- Lines the hollow shaft of a robot's forearm drive, so that cables never touch the shaft, which turns at up to 2,500 rpm.
- The shaft's narrowest bore is 41 mm.
- Datum: outer face of the drive's rear plate. A fixed collar grips the rear end there, over 10 mm. A turning bush of 39.6 mm bore carries the front end, 215 mm further on. Lips of 37 mm bore shut the liner in: the collar's at the datum, the bush's 217.2 mm from it.
- Inside lie a torch cable, 18 mm thick and hot in use, and four motor leads of 5 and 6 mm. The leads twist by up to 190° each way, and the torch cable, which also follows the robot's flange, by up to 400° over its whole length.
- The torch cable's 28 mm end fitting must pass with the leads in place.
- Output: 600 arms a year, one in each.

The bore has to be as large as the spinning shaft allows. An outside diameter of 39 mm leaves 1 mm all round in the 41 mm shaft and 0.3 mm in the front bush. With a 1 mm wall the bore is 37 mm. Fitting and thickest lead together need 28 + 6 = 34 mm, so 3 mm remain. A 2 mm wall would leave only 1 mm, too little for threading a cable by feel.

PTFE bears the cable's heat, and its low friction lets cable and leads twist without chafing. The liner carries only the weight of the cable and leads in it, a few newtons, so its softness does no harm.

It is plain tube, sawn square, 215 mm long. The length leaves room for heat: PTFE grows by about 0.13 mm per metre and degree. A tube of 216.2 mm would end only 1 mm from the turning bush's lip, and 40 °C of warming, which adds 1.1 mm, would push it against the lip. At 215 mm the gap is 2.2 mm, enough for 75 °C of warming, and the bush still carries over 10 mm of the tube. Collar and bush do the holding, so the tube itself needs no holes, flanges or threads.

The model, in FreeCAD:

```python
"""Liner. Keeps the torch cable and the wrist motors' leads off the J4 input shaft, and bears the cable's heat. It is open to the air at both ends, and shut in between the lips of its collar and its bush."""

import FreeCAD as App
import Part
from FreeCAD import Vector

GASKET = 1.2
ELBOW_BACK = 110
REAR_THICK = 6
REAR_FACE = ELBOW_BACK - GASKET - REAR_THICK
LINER_D, LINER_WALL, LINER_END = 39, 1, 319
HEAT_ROOM = 1.2  # by which the tube is cut shorter, so that it stays clear of the turning bush's lip when hot
d = LINER_D
wall = LINER_WALL
length = LINER_END - REAR_FACE - HEAT_ROOM

outer = Part.makeCylinder(d / 2, length)
bore = Part.makeCylinder(d / 2 - wall, length)

result = outer.cut(bore)
Part.show(result)
```
